This is the rear side wall of a grinding machine's switchgear cabinet, and it also gives the rear door's seal a face to press on. Measured from the wall's outer face, the plane of the cabinet's back and the floor plate's upper side, the top plate lies 1,807 mm up, the 2 mm back sheet meets the wall's inner face, and a removable post 76 mm wide begins 697 mm in, its front 371 mm from the back. The seal, 14 mm wide, presses on that front plane 34 to 48 mm in from the wall and 15 to 29 mm from floor and top; the 24 kg door turns on pins in both plates, 16 mm in and 389 mm from the back, oil mist must stay out, and 40 are needed a year.

The wall has to close the cabinet's side and frame three edges of the door opening in one plane. I make both from a single piece of 2 mm DC01, laser-cut, bent once and painted.

The wall is 371 mm deep and 1,807 mm high, and fits between floor and top plate, to which it is welded. Its front edge turns inward by 50 mm. The seal has to run inside the door's pins, as far as 48 mm in, and this return just reaches past it.

From the return, two lips 35 mm high run 646 mm along floor and top, and end 1 mm short of the post. They carry the seal with 6 mm to spare. As they are cut in one with the return, the seal crosses no weld at these corners. The price is a large offcut from the middle of the blank.

Lips of 647 mm would end right against the post and leave it no play, so it could jam when it is put in. The slits that the missing 1 mm leaves beside the post reach past the seal into the cabinet, so they must be filled with sealant once the post is in.

The bend also stiffens the wall close to the pins, where floor and top hold the door.

The part in build123d (millimetres):

```python
"""Cabinet rear side, placed as in the machine, with z up.

The wall's outer face lies at y = 2535 (inward is -y), the plane of the cabinet's back at x = 1193, and the floor plate's upper side at z = 625.
"""

from build123d import *

PLANES = {"x": Plane.YZ, "y": Plane.XZ, "z": Plane.XY}


def about(middle, size):
    return middle - size / 2, middle + size / 2


def mid(span):
    return sum(span) / 2


def inset(span, by):
    return span[0] + by, span[1] - by


SHEET = 2
BACK = 2535
STEP = 1065  # where the cabinet begins
TOP = 2435
X_CABINET = (1153, 1193)
CABINET_X, CABINET_Y, CABINET_Z = (X_CABINET[1], 1564), (STEP, BACK), (622, TOP)
CABINET_RETURN = 50
MULLION_Y, CABINET_LIP = about(mid(CABINET_Y), 76), 35
MULLION_PLAY = 1  # between the lips and the post; filled with sealant once the post is in


def block(x, y, z, mode=Mode.ADD):
    with Locations((mid(x), mid(y), mid(z))):
        Box(abs(x[1] - x[0]), abs(y[1] - y[0]), abs(z[1] - z[0]), mode=mode)


def start_plane(axis, span):
    return PLANES[axis].offset(-max(span) if axis == "y" else min(span))


def push(sketch, axis, span, mode):
    extrude(sketch, amount=abs(span[1] - span[0]), dir=PLANES[axis].z_dir, mode=mode)


def prism(axis, span, outline, mode=Mode.ADD):
    """An outline in the two other coordinates, extruded along the axis; a third number rounds that corner."""
    with BuildSketch(start_plane(axis, span)) as shape:
        Polygon(*[corner[:2] for corner in outline], align=None)
        for u, v, radius in (corner for corner in outline if len(corner) == 3):
            fillet(shape.vertices().sort_by_distance((u, v, 0))[0], radius)
    push(shape.sketch, axis, span, mode)


def folded(axis, span, line, t=SHEET, radius=None):
    """Sheet bent along a line of corners, with the metal on the line's left; the inside radius is one thickness unless given."""
    radius, points = radius or t, [Vector(p) for p in line]
    runs = [(b - a).normalized() for a, b in zip(points, points[1:])]
    near, far = [], []
    for point, before, after in zip(points, runs[:1] + runs, runs + runs[-1:]):
        across = Vector(0, 0, 1).cross(before + after) * (t / (1 + before.dot(after)))
        turn = before.cross(after).Z
        radii = [(), ()] if abs(turn) < 1e-9 else [(radius + t,), (radius,)][::1 if turn > 0 else -1]
        near.append((point.X, point.Y, *radii[0]))
        far.append((point.X + across.X, point.Y + across.Y, *radii[1]))
    prism(axis, span, near + far[::-1])


def flange(spans, edge, depth):
    """A square bend at an edge (such as "+x") of the sheet that fills the spans; depth is signed, and measured outside."""
    thin = min(spans, key=lambda a: spans[a][1] - spans[a][0])
    t, out = spans[thin][1] - spans[thin][0], 1 if edge[0] == "+" else -1
    along = next(a for a in "xyz" if a not in (thin, edge[1]))
    at, face = spans[edge[1]][out > 0], spans[thin][depth < 0]
    line = [(at - out * 3 * t, face), (at, face), (at, face + depth)]
    hand = 1 if out * depth > 0 else -1
    folded(along, spans[along], line[::hand] if edge[1] < thin else [p[::-1] for p in line[::-hand]], t)


def sheet(x, y, z, folds):
    """A flat sheet with flanges {edge: depth}, which stop short of each other at the corners."""
    spans = {"x": x, "y": y, "z": z}
    t = min(b - a for a, b in spans.values())
    flat = {a: (s[0] + 2 * t * ("-" + a in folds), s[1] - 2 * t * ("+" + a in folds)) for a, s in spans.items()}
    block(*flat.values())
    for edge, depth in folds.items():
        flange({**flat, edge[1]: spans[edge[1]]}, edge, depth)


def sealing_lips(y):
    for z in zip(inset(CABINET_Z, 3), inset(CABINET_Z, 3 + CABINET_LIP)):
        block((CABINET_X[1] - SHEET, CABINET_X[1]), y, z)


with BuildPart() as part:
    sheet(CABINET_X, (BACK - SHEET, BACK), inset(CABINET_Z, 3), {"+x": -CABINET_RETURN})
    sealing_lips((MULLION_Y[1] + MULLION_PLAY, BACK - CABINET_RETURN))

result = part.part
```
